A high-clearance field robot stands on four tall legs, and this is the middle member of one. It joins a flat foot plate to a flat saddle 733 mm above it, and ties together two 12 mm side plates. Their inner faces are 176 mm apart at the foot and lean outward by 1.5° each. The wheel below pushes sideways with up to 2.2 kN at the ground, 811 mm under the foot's top, and carries 4.4 kN. Mass should be saved. Eight a year, in mud and crop.

Sideways force makes the two side plates work as the flanges of a beam, and this plate is what couples them. It is laser-cut from 10 mm S355 and welded along all four edges; its sides follow the 1.5° lean, from 176 mm at the foot to about 214 mm at the top.

A full plate is more than the shear needs, so a window 130 mm wide and 643 mm long takes out 6.3 kg. That leaves a strip of at least 25 mm beside each side plate. Strip and side plate bend together as a T: 1.1 kN over half the window's straight length, 256 mm, is 282 N m, or roughly 95 MPa with the direct load. The window's ends are full half-rounds, so no corner collects stress. It leaves 25 mm of plate above the foot and 65 mm below the saddle, where the beam rests.

The part in CadQuery (millimetres):

```python
"""Leg web."""

import math
import cadquery as cq

BEAM_H = 140
BEAM_Z = 1620
BEAM_LOW = BEAM_Z - BEAM_H / 2
FOOT_Z = 786
FOOT_T = 25
LEG_Z = FOOT_Z + FOOT_T
SADDLE_T = 6
LEG_H = BEAM_LOW - SADDLE_T - LEG_Z
LEG_LEAN = 1.5
WEB_T, WEB_W, WINDOW_W, WINDOW_LOW, WINDOW_TOP = 10, 176, 130, 25, 65

top = WEB_W / 2 + LEG_H * math.tan(math.radians(LEG_LEAN))
web = (
    cq.Workplane("XY")
    .polyline([(-WEB_W / 2, 0), (WEB_W / 2, 0), (top, LEG_H), (-top, LEG_H)])
    .close()
    .pushPoints([(0, (WINDOW_LOW + LEG_H - WINDOW_TOP) / 2)])
    .slot2D(LEG_H - WINDOW_LOW - WINDOW_TOP, WINDOW_W, 90)
    .extrude(WEB_T / 2, both=True)
)

result = web
```
